At the heel of each gripping claw, rollers pass a sliding housing's push to the claw. A roller turns on a hardened 4.97 mm axle and runs in a groove 8.1 mm wide, cut in hard-anodised aluminium 7075-T6. Measured from the claw's face, it has 7.2 mm along the axle before a clip or the axle's head. It bears up to 860 N against one wall of the groove, and a light load against the other on the way back. It rolls only a few millimetres per stroke, slowly, in coolant with fine chips. With six in each tool, 7,200 are wanted a year.

The soft partner here is the groove's wall, so the roller is made as large as the room allows to spread the load: 8 mm across, with 0.1 mm of play in the groove, and 7 mm long, with 0.2 mm of end play. On the 6.6 mm between its broken edges, 860 N gives about 780 MPa on the aluminium, which first yields at about 840.

A plain 5 mm bore turns on the axle with 0.03 mm of play. Travel is short and slow, and needles would not fit in the 1.5 mm wall.

It is turned from 100Cr6, hardened, and ground outside and in the bore. The outer edges are broken by 0.2 mm so that they don't cut into the anodised wall. A larger break would shorten the contact.

CAD program (OpenSCAD, mm):

```openscad
// Roller.

$fn = 96;

EDGE_BREAK = 0.3;
ROLLER_D = 8;
ROLLER_L = 7;
ROLLER_EDGE = 0.2;
AXLE_D = 5;

// Half section: x is the radius, y the height.
rotate_extrude()
    polygon([
        [AXLE_D / 2 + EDGE_BREAK, 0],
        [ROLLER_D / 2 - ROLLER_EDGE, 0],
        [ROLLER_D / 2, ROLLER_EDGE],
        [ROLLER_D / 2, ROLLER_L - ROLLER_EDGE],
        [ROLLER_D / 2 - ROLLER_EDGE, ROLLER_L],
        [AXLE_D / 2 + EDGE_BREAK, ROLLER_L],
        [AXLE_D / 2, ROLLER_L - EDGE_BREAK],
        [AXLE_D / 2, EDGE_BREAK]
    ]);
```
